- Carries a wafer robot's turn drive between two uprights. Peak torque 68 N m; room air.
- Datum: turning axis, top face. Places are (x, y) in mm.
- Reducer: 90 mm body hangs through; twelve M4 on a 102 mm circle.
- Motor: 60 mm square, stands up through the deck at (-126.7, 0), slides ±2 along x. Mount screws M4, ±18 and ±37.5 from it.
- Uprights: at y = ±101, 7.5 below the top: M5 at x = -58.5, 45.5; 4 mm dowels at -45.5, 32.5.
- Posts: M5 at x = -127, -80, y = ±73.5.
- Stop blocks: M8 from below at (-27.9, 81.6), (-51.6, 77.9), (81.6, -27.9), (77.9, -51.6).
- Sensor brackets: M3 at (-75.8, -28.6), (-83.1, -33.8), (-79.2, 17.2), (-88.1, 16.9).
- Spring pin: 3 mm at (76.4, 76.4).
- M4: clips (-66, -83.5), (-48, -74.5); earth ring (78, -70).
- Connector wiring descends near (-6.5, -85).
- Room: x from -159 to 97. Slanted covers cut off its corners, from (-159, ±64) to (-114, ±101) and from (97, ±69) to (72, ±101).
- 150 yearly.

One plate holds the reducer, its motor and the stops, so their positions come from one piece.

- **6061 plate, 15 mm thick, milled from both sides, then drilled in its edges.** The thickness leaves 5 mm above and below the M5 edge threads, and 6 mm under the sunk M8 heads.
- **90 mm bore.** It centres the reducer, and 4 mm of metal remains between it and the M4 threads.
- **Open motor slot, 64 mm wide.** The motor has 2 mm at each side, and the same at the slot's end for setting the belt.
- **Edges 202 mm apart.** They set the uprights' spacing, and pressed dowels set the height.
- **Wire slot, 62 x 22 mm.** It ends 6 mm short of the dowel holes, and leaves a 5 mm bridge along the edge.
- **Right edge at x = 95.** That stays 2 mm clear of what reaches in to x = 97.
- **Bare spot face at the earth screw.** The deck is anodised, and that layer would insulate the ring.

CAD program (FreeCAD, mm):

```python
"""Deck."""

import math
import FreeCAD as App
import Part
from FreeCAD import Vector

PITCH = {2.5: 0.45, 3: 0.5, 4: 0.7, 5: 0.8, 6: 1, 8: 1.25, 10: 1.5}
CLEAR = {2.5: 2.9, 3: 3.4, 4: 4.5, 5: 5.5, 6: 6.6, 8: 9}
COUNTERBORE = {3: 6, 4: 8, 5: 9.5, 6: 11, 8: 14}
EDGE = 0.4
DOWEL = 4
PRESS = 0.02  # off a reamed hole that grips a dowel
BODY_LEFT, BODY_RIGHT, BODY_HALF = -165, 105, 118
FACE_LEFT, FACE_RIGHT, SIDE_HALF = -96, 61, 62
COVER_INSET = 1
COVER_T = 1
SIDE_SET_BACK = 2
SIDE_X = BODY_RIGHT - COVER_INSET - SIDE_SET_BACK
UPRIGHT_X = -6.5
UPRIGHT_T = 15
UPRIGHT_OUT = BODY_HALF - COVER_INSET - COVER_T
UPRIGHT_IN = UPRIGHT_OUT - UPRIGHT_T
POST_XS = (-127, -80)
POST_Y = 73.5
REDUCER_PCD, REDUCER_M, REDUCER_BODY = 102, 4, 90  # hollow strain wave unit, size 25
REDUCER_SCREWS = 12
TURN_MOTOR_SQUARE = 60
REACH_MOTOR_SQUARE = 40
MOTOR_ROOM = 4
MOTOR_SLOT_R = 5.5
TURN_MOUNT_SCREWS = (18, 37.5)
BELT_PITCH = 3
MOTOR_TEETH = 30
TURN_TEETH = 60
TURN_BELT_TEETH = 130
DECK_T = 15
DECK_INSET = 7
DECK_SCREW_X = 52
DECK_DOWEL_X = 39
DECK_DOWEL_IN = 8
DECK_SLOT_Y = -85
DECK_SLOT = (62, 22)
BEAM_R = 66.5
TURN_HOME_ANGLE = 215
PAWL_ANGLE = 45
TURN_LIMIT = 187
TURN_SIDE = -170
PAWL_SWING = 45
LUG_R = 72
LUG_D = 36
NOSE_HALF = 18
VANE_HALF = TURN_LIMIT - 180 + NOSE_HALF
TURN_SIDE_ANGLE = TURN_HOME_ANGLE - VANE_HALF + TURN_SIDE + 180 - NOSE_HALF
ABSORBER_R = 70
ABSORBER_ANGLE = 54
BLOCK_L = 40
BLOCK_SCREWS = [(15, -12), (15, 12)]
BLOCK_FACE = LUG_R * math.sin(math.radians(PAWL_SWING - ABSORBER_ANGLE)) + LUG_D / 2  # the fixed stop, along the tangent
HOOK_PIN_D = 3
HOOK_PIN_HOLE = 10.5
HOOK_ARM = 62
HOOK_SPAN = 46
SENSOR_T = 7
SENSOR_BRACKET_SCREW = (4.5, 16.5)
BRACKET_X = 16.5
CLIP_SCREW = 10.5
POWER_CLIP = (-66, -94)
SIGNAL_CLIP = (-48, -64)
EARTH_SCREW = (78, -70)
EARTH_SPOT = (14, 0.5)
DOWN = Vector(0, 0, -1)
UP = Vector(0, 0, 1)


def turned(angle, x, y=0):
    """The point (x, y), turned by that angle about z."""
    return App.Rotation(Vector(0, 0, 1), angle).multVec(Vector(x, y, 0))


def circle_of(pcd, count):
    return [turned(360 * k / count, pcd / 2) for k in range(count)]


def corners_of(half_x, half_y, x=0):
    return [Vector(x + i * half_x, j * half_y, 0) for i in (-1, 1) for j in (-1, 1)]


def pitch_r(teeth):
    return teeth * BELT_PITCH / (2 * math.pi)


def belt_course(wheels):
    """The pitch line, anticlockwise round wheels (x, y, radius; negative on the belt's back): at each the normal where it lands, its wrap, and the span that follows."""
    normals, spans = [], []
    for (x, y, r), (x2, y2, r2) in zip(wheels, wheels[1:] + wheels[:1]):
        distance = math.hypot(x2 - x, y2 - y)
        normals.append(math.atan2(y2 - y, x2 - x) - math.acos((r - r2) / distance))
        spans.append(math.sqrt(distance ** 2 - (r - r2) ** 2))
    wraps = [(math.copysign(1, r) * (normals[k] - normals[k - 1])) % math.tau * abs(r) for k, (_, _, r) in enumerate(wheels)]
    return [(wheel, normals[k - 1], wraps[k], spans[k]) for k, wheel in enumerate(wheels)]


def tightened(wheels_at, slack, taut, length):
    """The course at the setting between slack and taut that takes up a belt of this length."""
    for _ in range(50):
        middle = (slack + taut) / 2
        course = belt_course(wheels_at(middle))
        slack, taut = (middle, taut) if sum(wrap + span for _, _, wrap, span in course) < length else (slack, middle)
    return course


def drive_course(teeth, belt_teeth, side):
    wheels_at = lambda x: [(0, 0, pitch_r(teeth)), (side * x, 0, pitch_r(MOTOR_TEETH))]
    return tightened(wheels_at, REACH_MOTOR_SQUARE, -BODY_LEFT, belt_teeth * BELT_PITCH)


TURN_COURSE = drive_course(TURN_TEETH, TURN_BELT_TEETH, -1)
TURN_MOTOR_X = TURN_COURSE[1][0][0]
POST_HOLES = [Vector(x, side * POST_Y, 0) for x in POST_XS for side in (-1, 1)]
DECK_PIN_AT = turned(PAWL_ANGLE, HOOK_ARM + HOOK_SPAN)
TURN_STOP_HOLES = [
    turned(PAWL_ANGLE + side * ABSORBER_ANGLE, ABSORBER_R + x, side * (BLOCK_FACE + BLOCK_L / 2) + y)
    for side in (-1, 1)
    for x, y in BLOCK_SCREWS
]
TURN_BEAMS = (TURN_HOME_ANGLE, TURN_SIDE_ANGLE)  # home over limit; side
DECK_CLIPS = [Vector(*point, 0) + turned(turn, CLIP_SCREW) for point, turn in ((POWER_CLIP, 90), (SIGNAL_CLIP, -90))]


def drill(point, d, depth, way=DOWN):
    return Part.makeCylinder(d / 2, depth, point, way)


def tap(point, m, depth, way=DOWN):
    """A blind thread, and its core hole two pitches deeper."""
    return [drill(point, m, depth, way), drill(point, m - PITCH[m], depth + 2 * PITCH[m], way)]


def counterbore(point, m, sink, depth, way=DOWN):
    return [drill(point, COUNTERBORE[m], sink, way), drill(point, CLEAR[m], depth, way)]


def slot_face(length, width, x, y):
    r = width / 2
    a = length / 2 - r
    p1, p2 = Vector(x - a, y - r, 0), Vector(x + a, y - r, 0)
    p3, p4 = Vector(x + a, y + r, 0), Vector(x - a, y + r, 0)
    return Part.Face(Part.Wire([
        Part.LineSegment(p1, p2).toShape(),
        Part.Arc(p2, Vector(x + a + r, y, 0), p3).toShape(),
        Part.LineSegment(p3, p4).toShape(),
        Part.Arc(p4, Vector(x - a - r, y, 0), p1).toShape(),
    ]))


def housing_outline(inset):
    front = [(BODY_LEFT, -SIDE_HALF), (FACE_LEFT, -BODY_HALF), (FACE_RIGHT, -BODY_HALF), (BODY_RIGHT, -SIDE_HALF)]
    points = [Vector(x, y, 0) for x, y in front + [(x, -y) for x, y in front[::-1]]]
    return Part.Face(Part.makePolygon(points + points[:1])).makeOffset2D(-inset, 2)


def drive_plate(outline, motor_x, stops, beams):
    """A plate under z = 0 that seats a reducer, with a slot for its motor and holes for stops and sensor brackets."""
    slot = TURN_MOTOR_SQUARE + MOTOR_ROOM
    slot_x = motor_x + math.copysign(slot / 2, motor_x)
    motor_slot = Part.makeBox(2 * slot, slot, DECK_T, Vector(slot_x - slot, -slot / 2, -DECK_T))
    motor_slot = motor_slot.makeFillet(MOTOR_SLOT_R, [e for e in motor_slot.Edges if e.BoundBox.ZLength > DECK_T / 2])

    plate = outline.extrude(Vector(0, 0, -DECK_T))
    plate = plate.cut(motor_slot).cut(drill(Vector(0, 0, 0), REDUCER_BODY, DECK_T)).removeSplitter()
    plate = plate.makeChamfer(EDGE, [e for e in plate.Edges if e.BoundBox.ZLength < EDGE])

    holes = [drill(point, REDUCER_M, DECK_T) for point in circle_of(REDUCER_PCD, REDUCER_SCREWS)]
    holes += [drill(point, 4, DECK_T) for point in corners_of(*TURN_MOUNT_SCREWS, motor_x)]
    for point in stops:
        holes += counterbore(point + Vector(0, 0, -DECK_T), 8, CLEAR[8], DECK_T, UP)
    screw_x, screw_y = SENSOR_BRACKET_SCREW
    for angle in beams:
        for side in (-1, 1):
            holes += tap(turned(angle, BEAM_R + BRACKET_X + side * screw_x, -SENSOR_T / 2 - screw_y), 3, 7.5)
    return plate.cut(holes)


outline = housing_outline(DECK_INSET)
# clears the side cover's screws
outline = outline.common(Part.makePlane(SIDE_X - DECK_INSET - BODY_LEFT, 2 * UPRIGHT_IN, Vector(BODY_LEFT, -UPRIGHT_IN, 0)))
outline = outline.cut(slot_face(*DECK_SLOT, UPRIGHT_X, DECK_SLOT_Y)).Faces[0]  # the connectors' wires pass here

deck = drive_plate(outline, TURN_MOTOR_X, TURN_STOP_HOLES, TURN_BEAMS)
earth = Vector(*EARTH_SCREW, 0)
holes = [drill(point, CLEAR[5], DECK_T) for point in POST_HOLES]
holes.append(drill(DECK_PIN_AT, HOOK_PIN_D, HOOK_PIN_HOLE))
holes += [drill(point, 4, DECK_T) for point in DECK_CLIPS + [earth]]
holes.append(drill(earth, *EARTH_SPOT))
for side in (-1, 1):
    inward = Vector(0, -side, 0)
    for end in (-1, 1):
        holes += tap(Vector(UPRIGHT_X + end * DECK_SCREW_X, side * UPRIGHT_IN, -DECK_T / 2), 5, 12.5, inward)
        dowel_at = Vector(UPRIGHT_X + end * DECK_DOWEL_X, side * UPRIGHT_IN, -DECK_T / 2)
        holes.append(drill(dowel_at, DOWEL - PRESS, DECK_DOWEL_IN + DOWEL / 2, inward))
deck = deck.cut(holes).removeSplitter()

result = deck
Part.show(result)
```
